In a window cleaning robot this worm takes the drive from a small motor to a greased acetal wheel that turns once for every 15 turns of the motor, in both directions. Measured along the motor's 3 mm shaft from its mounting face, the wheel is centred at 16.2 mm, with its axis square to the shaft and 16.34 mm from it; it has 30 teeth of normal module 0.8, 20° pressure angle, a right-hand helix of 11.25° and a pitch radius of 12.24 mm, and the shaft is free from 2.3 to 23.2 mm. The motor runs at up to 9,000 rpm and gives at most 20 mN m, at which the teeth push the worm endwise with 15 N; 100,000 a year.

Thirty teeth and a ratio of 15 call for two starts. With module 0.8 and a lead angle of 11.25°, the pitch diameter follows: 2 x 0.8 / sin 11.25° = 8.2 mm. It fits the axis distance, 12.24 + 4.1 = 16.34 mm, and makes the worm 9.8 mm outside.

At 9,000 rpm the threads rub at 3.9 m/s, so I want metal against the acetal to carry heat away. Free-cutting brass suits a volume of 100,000. Bore and thread are cut in one chucking, so the thread runs true to the shaft.

The worm is 12 mm long, nearly the whole 12.6 mm over which the wheel's teeth reach past its crests. The bore is 2.98 mm and is pressed on the 3 mm shaft, so no key or set screw is needed. Under the thread 1.6 mm of wall remains. Both outer ends are chamfered by 0.5 mm.

CAD program (build123d, mm):

```python
"""Worm. Two starts, right hand; pressed on the motor's shaft

z = 0 is an end of the worm, not the motor's mounting face; on the shaft the worm lies from 10.2 to 22.2 mm from that face.
It runs either way round, and is pressed on with the bore's lead-in, at z = 12, going first.
"""

import math
from build123d import *

RIB_DRAFT = 0.6
WORM_MODULE = 0.8
WORM_STARTS = 2
WORM_D = 9.8
WORM_LENGTH = 12
WORM_CHAMFER = 0.5
LEAD_IN = 0.3
MOTOR_SHAFT = 3


def tan(degrees):
    return math.tan(math.radians(degrees))


LEAD_ANGLE = math.degrees(math.asin(WORM_STARTS * WORM_MODULE / (WORM_D - 2 * WORM_MODULE)))
WORM_PITCH = math.pi * WORM_MODULE / math.cos(math.radians(LEAD_ANGLE))
WORM_LEAD = WORM_STARTS * WORM_PITCH


def half_section(*points):
    """A profile of (radius, z) points, in a plane through the z axis."""
    return Plane.XZ * Face(Wire.make_polygon(points))


def post(at, d, z0, z1, draft=RIB_DRAFT):
    """A round of diameter d at z0 that narrows by the draft toward z1."""
    base, high = Plane((*at, z0), x_dir=(1, 0, 0), z_dir=(0, 0, z1 - z0)), abs(z1 - z0)
    return Solid.make_cone(d / 2, d / 2 - high * tan(draft), high, base) if draft else Solid.make_cylinder(d / 2, high, base)


def bore(at, d, z0, z1, lead_in=0, draft=0):
    """A hole from its mouth at z0 to z1."""
    hole = post(at, d, z0, z1, draft)
    return hole + post(at, d + 2 * lead_in, z0, z0 + math.copysign(lead_in + (0.1 if draft else 0), z1 - z0), 45) if lead_in else hole


WORM_ROOT = WORM_D / 2 - 2.25 * WORM_MODULE
WORM_ROOT_GAP = WORM_PITCH / 2 - 2 * 1.25 * WORM_MODULE * tan(20)
WORM_BORE = MOTOR_SHAFT - 0.02

over = WORM_D / 2 + 0.2
flare = WORM_ROOT_GAP / 2 + (over - WORM_ROOT) * tan(20)
gap = half_section((WORM_ROOT, -WORM_ROOT_GAP / 2), (over, -flare), (over, flare), (WORM_ROOT, WORM_ROOT_GAP / 2))
turn = Solid.sweep(gap, Wire([Edge.make_helix(WORM_LEAD, WORM_LEAD, WORM_ROOT)]), is_frenet=True)
with BuildPart() as worm:
    Cylinder(WORM_D / 2, WORM_LENGTH, align=(Align.CENTER, Align.CENTER, Align.MIN), rotation=(0, 0, 90))
    chamfer(worm.edges().filter_by(GeomType.CIRCLE), WORM_CHAMFER)
    for k in range(-WORM_STARTS, int(WORM_LENGTH / WORM_PITCH) + 2):
        add(turn.translate((0, 0, k * WORM_PITCH)), mode=Mode.SUBTRACT)
    add(bore((0, 0), WORM_BORE, WORM_LENGTH, 0, LEAD_IN), mode=Mode.SUBTRACT)

result = worm.part
```
